In the reduction gearbox that raises a toy robot's body, a middle part must pass on motion with a reduction of 3.6 before it and 3.6 after it; 100,000 are needed a year. It is fixed to a 2 mm steel shaft, knurled from 0.5 to 7.5 mm, which turns at about 78 rpm between bearing bosses whose faces stand at -0.2 and 12.8 mm along its axis. Both partners lie on one parallel axis 11.5 mm away and have module 0.5: a driving pinion of 10 teeth, shifted by +0.25, from -2.2 to 2.9 mm, and a driven wheel of 36 teeth, shifted by -0.25, from 9.7 to 12.2 mm, which backs off to 8.9 mm when its clutch slips at 94 N mm.

Equal centres and equal ratios give the teeth: 36 and 10 at module 0.5 make 11.5 mm. The wheel takes a shift of -0.25 and the pinion +0.25, to match their partners and thicken the pinion's roots.

The pinion carries the most. The driven wheel pushes with 94 / 9 = 10.4 N over 2.5 mm of width, or about 10.4 / (2.5 × 0.5 × 0.25) = 33 MPa at the root. Acetal takes that and runs well against plastic, so both gears are moulded in one piece.

The wheel is 2.5 mm wide. The pinion runs from 7 to 12.6 mm, so the driven wheel stays in mesh when it backs off. Between them a 6.4 mm neck stiffens the piece and ends 1.9 mm short of that wheel.

The bore grips the knurl at 1.97 mm up to 8 mm. Beyond that it opens to 2.25 mm, so that the press fit hardly spreads the thin pinion.

The part in CadQuery (millimetres):

```python
"""Middle gear."""

import math
import cadquery as cq

DRAFT = 1
RUN = 2.25
TIGHT = 1.97
MODULE = 0.5
PINION_SHIFT = 0.25
BACKLASH = 0.12
PINION_TEETH = 10
WHEEL_TEETH = 36


def polar(radius, angle):
    return radius * math.cos(math.radians(angle)), radius * math.sin(math.radians(angle))


def tooth(teeth, module, shift, angle):
    """Root, flank and tip points up one side of an involute tooth and down the other."""
    pitch, pressure = teeth * module / 2, math.radians(20)
    base, root, tip = pitch * math.cos(pressure), pitch - (1.25 - shift) * module, pitch + (0.95 + shift) * module
    half = (math.pi / 2 + 2 * shift * math.tan(pressure) - BACKLASH / 2 / module) / teeth + math.tan(pressure) - pressure
    low = max(base, root + 0.1 * module)
    width = lambda r: math.degrees(half - math.tan(math.acos(min(base / r, 1))) + math.acos(min(base / r, 1)))
    side = [(r, width(r)) for r in (root, low, (low + tip) / 2, tip)]
    return [polar(r, angle - w) for r, w in side] + [polar(r, angle + w) for r, w in side[::-1]]


def gear(teeth, start, end, shift=0, module=MODULE):
    """Spur teeth with one tooth on the x axis."""
    profile = cq.Workplane("XY", origin=(0, 0, start))
    for k in range(teeth):
        p = tooth(teeth, module, shift, k * 360 / teeth)
        profile = profile.lineTo(*p[0]) if k else profile.moveTo(*p[0])
        profile = (
            profile.lineTo(*p[1])
            .threePointArc(p[2], p[3])
            .lineTo(*p[4])
            .threePointArc(p[5], p[6])
            .lineTo(*p[7])
        )
    return profile.close().extrude(end - start)


wheel = gear(WHEEL_TEETH, 0, 2.5, -PINION_SHIFT)
boss = cq.Workplane("XY", origin=(0, 0, 2.5)).circle(6.4 / 2).extrude(7 - 2.5, taper=0.6)
pinion = gear(PINION_TEETH, 7, 12.6, PINION_SHIFT)

hole = cq.Workplane("XY").circle(TIGHT / 2).extrude(8)
bore = (
    cq.Workplane("XY", origin=(0, 0, 12.6))
    .workplane(invert=True)
    .circle(RUN / 2)
    .extrude(12.6 - 8, taper=DRAFT)
)

result = wheel.union(boss).union(pinion).cut(hole).cut(bore)
```
